A water monitor turns on hollow axles, one for pan and one for tilt: 120 a year. Datum: the middle of the worm wheel, positive toward the turning side.

- Fixed side: an aluminium part with its face at −62, a bore of 95, 15 deep, and twelve M6 on a 116 circle. It must seal there.
- Two ball bearings 95 × 130 × 18, at −36 to −18 and 18 to 36. The wheel's hub fills the space between and drives through a key 12 × 6 × 28. A circlip holds the stack.
- Turning side: a housing neck of 95.6 bore, then from 53 a waterway of 96 bore, 15 deep. Two O-rings stand still in them and run on your axle.

Water passes at 80 L/s and up to 12 bar, which pulls the joint apart with 8.5 kN. The jet's recoil, up to 3.6 kN, acts across the axis at 304.

The running rings need a smooth surface that never rusts, so the axle itself is 304, turned from tube. An aluminium one with a pressed sleeve would add a joint under pressure.

The bore is 82. The fixed end has a 7 mm flange, 132 across, with twelve holes, and a 14 mm nose with an O-ring groove. A neck of 103 forms the lower bearing's shoulder. Both seats are 95.01 and are cut in one chucking, so that the bearings line up. Beyond the circlip's groove the nose drops to 94.9 and ends in a gentle taper, which opens the rings without cutting them.

Recoil stresses it most at the lower bearing's shoulder: 3.6 kN × 340 mm = 1.22 kN·m over 37,400 mm³, or 33 MPa. The keyway, 3.5 deep, leaves 3 mm of wall, but lies between the bearings, where the bending fades. The nose has 0.35 mm of room all round in the housing's neck and 0.55 in the waterway, so it can flex without touching.

The model, in CadQuery:

```python
"""Spigot. The hollow axle of a swivel. Both seals run on its plain nose, which ends in a 19 degree lead-in."""

import cadquery as cq

CLEAR = {3: 3.4, 4: 4.5, 5: 5.5, 6: 6.6, 8: 9, 10: 11, 12: 13.5, 16: 18}  # ISO 273 medium, but M16 as in pipe flanges
RUN = 0.05
TIGHT = 0.01
WHEEL_HUB = 18
SPIGOT_D = 95
SPIGOT_BORE = 82
SWIVEL_BEARING_W = 18
NOSE_L = 14
BEARING_TOP = WHEEL_HUB + SWIVEL_BEARING_W
SWIVEL_TOP = 53
SPIGOT_FACE, SPIGOT_FLANGE_T, WHEEL_KEY = -62, 7, (12, 6, 28, 3.5)  # DIN 6885-3 low key
COLLAR_OD = 132
COLLAR_CIRCLE = 116
COLLAR_SCREWS = 12


def groove(face, floor, z, width):
    """Four corners of a section, upward; face and floor are radii."""
    return [(face, z - width / 2), (floor, z - width / 2), (floor, z + width / 2), (face, z + width / 2)]


def seal_groove(z, bore, gap=RUN):
    """For an O-ring of 3.55 that seals in a bore."""
    return groove(bore / 2 - gap, bore / 2 - 2.95, z, 4.4)


SEAL_Z = SPIGOT_FACE - NOSE_L / 2

seat, nose, flange = (SPIGOT_D + TIGHT) / 2, SPIGOT_D / 2 - RUN, SPIGOT_FACE + SPIGOT_FLANGE_T
low, top = SPIGOT_FACE - NOSE_L, SWIVEL_TOP + NOSE_L

# Half the section, as (radius, z)
profile = [
    (SPIGOT_BORE / 2, low), (nose - 1, low), (nose, low + 1),
    *seal_groove(SEAL_Z, SPIGOT_D),
    (nose, SPIGOT_FACE), (COLLAR_OD / 2, SPIGOT_FACE),
    (COLLAR_OD / 2, flange - 0.5), (COLLAR_OD / 2 - 0.5, flange),
    (51.5, flange), (51.5, -BEARING_TOP),
    (seat, -BEARING_TOP), (seat, BEARING_TOP),
    (45.75, BEARING_TOP), (45.75, BEARING_TOP + 3.15), (nose, BEARING_TOP + 3.15),  # groove to DIN 471
    (nose, top - 4), (nose - 1.4, top), (SPIGOT_BORE / 2, top),
]
spigot = cq.Workplane("XZ").polyline(profile).close().revolve(360, (0, 0, 0), (0, 1, 0))

# A keyway with round ends, lying along the axle
key_seat = (
    cq.Workplane("YZ", origin=(SPIGOT_D / 2, 0, 0))
    .slot2D(WHEEL_KEY[2], WHEEL_KEY[0], 90)
    .extrude(-WHEEL_KEY[3])
)

collar_holes = (
    cq.Workplane("XY", origin=(0, 0, SPIGOT_FACE))
    .polarArray(COLLAR_CIRCLE / 2, 0, 360, COLLAR_SCREWS)
    .circle(CLEAR[6] / 2)
    .extrude(SPIGOT_FLANGE_T)
)

result = spigot.cut(key_seat).cut(collar_holes)
```
